When a robot's floating gripper mount has found its offset, two of these pistons clamp it there; that makes 1,200 a year. The housing's lower face is the datum, and an 18 mm bore runs 14 mm up from it, with air at up to 8 bar entering at the roof. Just below the datum slides the mount's greased steel face. The piston must press only on a dry land, 23 mm across, sunk 0.5 mm into that face and centred 2 mm outward of the bore's axis. The face's round rim, 29 mm from the mount's centre, cuts the land off 7 mm outward of the land's own centre. The land can wander up to 6.4 mm crosswise, or 3 mm in or out together with 3 mm crosswise. At 6 bar each piston should deliver about 118 N, and no grease may creep up from below or air leak down. Vented, it need only stop pressing.

Area comes first: 254 mm² at 6 bar is 153 N, which leaves 35 N for seal friction. The piston is 7075-T6, hard anodised, because the foot rubs on steel. Foot, outside and both grooves are turned in one chucking, so they run true.

It clamps with a foot 8 mm across and 1 mm high. With the land 6.4 mm aside and 2 mm out, the foot's edge reaches 10.7 mm from the land's centre, inside its 11.5 mm radius. With the land 3 mm inward and 3 mm aside, the foot stays 1.8 mm inside the rim. The height keeps the piston's wide part 0.5 mm above the greased face. Pressure under the foot is about 3.6 MPa at 6 bar, before seal friction.

The body is 17.9 mm across and the whole piece 13.5 mm long, which leaves 1 mm of room at the roof. Two grooves with 15.5 mm roots take 1.5 mm O-rings: the upper one seals the air, the lower keeps grease from creeping up the bore. The top edge has a 2 mm bevel.

CAD program (build123d, mm):

```python
"""Memory piston, foot down; z = 0 is the foot's underside, 0.54 mm below the housing's lower face when it clamps."""

from build123d import *

BREAK = 0.3
GROOVE_W = 2
MEMORY_BORE = 18
MEMORY_PLAY = 0.1
MEMORY_H, MEMORY_BEVEL = 13.5, 2
MEMORY_GROOVES_Z = (3.7, 9.2)
MEMORY_ROOT_D = 15.5
FOOT_D, FOOT_H = 8, 1  # the piston clamps with this foot, which stays on its land in any mix of shift and twist
MEMORY_D = MEMORY_BORE - MEMORY_PLAY
STANDING = (Align.CENTER, Align.CENTER, Align.MIN)


def top(z):
    """A face that looks up."""
    return Plane.XY.offset(z)


def rim(piece, d, z):
    """The round edge of diameter d at height z."""
    rounds = piece.edges().filter_by(GeomType.CIRCLE)
    return [e for e in rounds if abs(e.radius - d / 2) < 1e-4 and abs(e.arc_center.Z - z) < 1e-4]


class Groove(BasePartObject):
    """A ring-shaped cut between two diameters, from z upward."""

    def __init__(self, inner, outer, z, height):
        with BuildPart() as ring:
            with BuildSketch(top(z)):
                Circle(outer / 2)
                Circle(inner / 2, mode=Mode.SUBTRACT)
            extrude(amount=height)
        super().__init__(ring.part, mode=Mode.SUBTRACT)


with BuildPart() as piston:
    Cylinder(FOOT_D / 2, FOOT_H, align=STANDING)
    with Locations(top(FOOT_H)):
        Cylinder(MEMORY_D / 2, MEMORY_H - FOOT_H, align=STANDING)
    chamfer(rim(piston, MEMORY_D, MEMORY_H), MEMORY_BEVEL)
    chamfer(rim(piston, MEMORY_D, FOOT_H) + rim(piston, FOOT_D, 0), BREAK)
    for z in MEMORY_GROOVES_Z:
        Groove(MEMORY_ROOT_D, MEMORY_BORE, z - GROOVE_W / 2, GROOVE_W)

result = piston.part
```
